Under the nose of an indoor cart, this part joins the front wheels, bumper, tiller and feeler arm to a 40 mm kingpin and turns with it. From the kingpin's axis (x left, y rearward, mm), wheel brackets are welded below at x ±95, and two cross ribs have tabs 40 x 10 at x ±150, y -105 and 90. A round guard of 309 inner radius closes the rear half. The bumper's inner face runs from (±316, -208) to (±164, -325) and slides back 60, where it must meet a stop; its lip slides 2 above. Two M10 bolts for the feeler arm pass at (-160, -168) and (-198, -130), a 14 mm cable grommet sits at (85, -178), and a junction box hangs on M4 screws at (±27, -62). One wheel may take 1,000 N at x 160. Yearly need: 300.

The job is to hold many things at fixed places in one plane, under a lip that slides just above. That calls for a flat plate with nothing standing up at its front edge. I laser-cut it from 10 mm S235, which welds readily to kingpin, ribs and brackets.

The rear is a half circle of 308.9 mm radius, so the guard wraps it closely. The front follows the bumper's facets, set back by its travel. The straight front edge at y -265 is therefore the bumper's stop, and a hard push goes straight into the plate.

One wheel's 1,000 N at 160 mm bends the plate with 160 N m. Across the section through the kingpin's hole, 534 mm of steel, that averages 18 MPa even without the ribs. This leaves room for the peak at the weld.

Slots for the ribs' tabs are 0.35 mm wide of them and locate the ribs for welding. The M4 holes are tapped in the plate.

The part in build123d (millimetres):

```python
"""Turntable."""

from build123d import *

TABLE_T = 10
TABLE_R = 308.9
SEAL_D = 40
BUMPER_T = 2
BUMPER_TRAVEL = 60
BUMPER_LINE = [(317, -10), (317, -208), (165, -326)]
TABLE_FRONT = BUMPER_LINE[-1][1] + BUMPER_T / 2 + BUMPER_TRAVEL
TABLE_CORNERS = [(TABLE_R, -148), (160, TABLE_FRONT)]  # under the lip
RIB_T = 10
RIB_Y = (-110, 95)
RIB_TABS = (-150, 150)
RIB_TAB = (40, TABLE_T)
GROMMET_D = 14
TABLE_CABLE = (85, -178)
JUNCTION_Y = -62
JUNCTION_SCREWS = (-27, 27)
ARM_FOOT_BOLTS = [(-160, -168), (-198, -130)]
CLEAR = {3: 3.4, 4: 4.5, 5: 5.5, 6: 6.6, 8: 9, 10: 11, 12: 13.5, 14: 15.5, 16: 17}  # clearance holes
WELD_PLAY = 0.35


def holes(d, spots):
    """Round holes in the open sketch."""
    with Locations(*spots):
        Circle(d / 2, mode=Mode.SUBTRACT)


def both_sides(line):
    """A half outline on the left, continued by its mirror image on the right."""
    return [*line, *((-x, y) for x, y in line[::-1])]


RIB_MIDDLES = (RIB_Y[0] + RIB_T / 2, RIB_Y[1] - RIB_T / 2)

with BuildPart() as table:
    with BuildSketch():
        with BuildLine():
            Polyline(*both_sides([(TABLE_R, 0), *TABLE_CORNERS]))
            ThreePointArc((-TABLE_R, 0), (0, TABLE_R), (TABLE_R, 0))
        make_face()
        with Locations(*[(x, y) for x in RIB_TABS for y in RIB_MIDDLES]):
            Rectangle(RIB_TAB[0] + WELD_PLAY, RIB_T + WELD_PLAY, mode=Mode.SUBTRACT)
        holes(SEAL_D + WELD_PLAY, [(0, 0)])
        holes(CLEAR[10], ARM_FOOT_BOLTS)
        holes(GROMMET_D, [TABLE_CABLE])
        holes(4, [(x, JUNCTION_Y) for x in JUNCTION_SCREWS])
    extrude(amount=TABLE_T, dir=(0, 0, 1))

result = table.part
```
